- What it does: carries and drives a sewer crawler from a small wheel. It serves as the middle wheel in large pipes, where front and rear wheels of radius 76 mm hold it 33 mm off a flat floor, and on every axle in a 150 mm pipe.
- All x sizes are from the crawler's centre plane, all radii from the wheel's axis.
- It sits on an aluminium hub of radius 27, from x = 45.5 to 61.
- Outboard, a larger tyre's flat inner face stands at x = 62.
- Inboard, the turning camera sweeps out to x = 44.5.
- In the narrow pipe, wheels of this kind stand in line 96 mm apart. The 17 mm ballast under the belly must be unscrewed for this, as it would reach 49 mm below the axis. The belly is then 32 mm below the axis and must stay off a flat floor.
- The camera's axis lies 10.5 mm above the wheel's axis, and should be within 3 mm of the centre of a 150 mm bore.
- Worst load: 80 N of weight and 9 N m of torque.
- It runs in sewage, silt and grit.
- 600 are needed a year.

The gap between camera and outer tyre fixes the width: 15 mm, from x = 46 to 61, which leaves 1.5 mm inboard and 1 mm outboard. A radius of 43 mm lifts the belly 11 mm off a flat floor and leaves 10 mm between wheels in line.

The outer corner is bevelled from radius 43 at x = 51.5 to radius 35 at x = 61. In a 150 mm bore the tyre touches at that outer edge, where the wall is 43.6 mm below the pipe's centre. The axle therefore sits 8.6 mm below centre and the camera 1.9 mm above it. A square corner would raise both by 8 mm.

Natural rubber gives grip on wet concrete, and is compression-moulded onto the hub. The bond carries 9 N m / 27 mm = 333 N over 2,540 mm², or 0.13 MPa.

Twenty-two V-shaped notches, 3 mm deep, cross the crown and run down the bevel to the outer edge, where they are still 2.3 mm deep, so there are biting edges wherever the wall touches.

CAD program (FreeCAD, mm):

```python
"""Small tyre. The wheel's axis is z here, and z is the brief's x, measured from the crawler's centre plane."""

import math
import FreeCAD as App
import Part
from FreeCAD import Vector

SMALL_WHEEL_R = 43
SMALL_TYRE_X = 46
SMALL_RIM_X = 61
SMALL_LUGS = 22
Z = Vector(0, 0, 1)


def turned(radius, top_radius, z0, z1, z2):
    """A cylinder about z from z0 to z1, with a cone on it up to z2."""
    cylinder = Part.makeCylinder(radius, z1 - z0, Vector(0, 0, z0))
    cone = Part.makeCone(radius, top_radius, z2 - z1, Vector(0, 0, z1))
    return cylinder.fuse(cone)


r, x0, x1 = SMALL_WHEEL_R, SMALL_TYRE_X, SMALL_RIM_X
tyre = turned(r, r - 8, x0, x1 - 9.5, x1)
tyre = tyre.cut(Part.makeCylinder(27, x1 - x0, Vector(0, 0, x0)))

# A V groove with its tip rounded to 0.6
half = math.atan2(2.6, 14)
centre = r - 13 + 0.6 / math.sin(half)
tip_x, tip_y = centre - 0.6 * math.sin(half), 0.6 * math.cos(half)
a, b = Vector(r + 1, -2.6, x0), Vector(tip_x, -tip_y, x0)
c, d = Vector(tip_x, tip_y, x0), Vector(r + 1, 2.6, x0)
profile = Part.Wire([
    Part.LineSegment(a, b).toShape(),
    Part.Arc(b, Vector(centre - 0.6, 0, x0), c).toShape(),
    Part.LineSegment(c, d).toShape(),
    Part.LineSegment(d, a).toShape(),
])
groove = Part.Face(profile).extrude(Z * (x1 - x0))

# The core's seam is turned away from the groove, so that the groove's floor stays whole
core = turned(r - 3, r - 12, x0, x1 - 10.5, x1).rotated(Vector(0, 0, 0), Z, 180)
groove = groove.cut(core)

tread = [groove.rotated(Vector(0, 0, 0), Z, 360 * k / SMALL_LUGS) for k in range(SMALL_LUGS)]

result = tyre.cut(tread).removeSplitter()
Part.show(result)
```
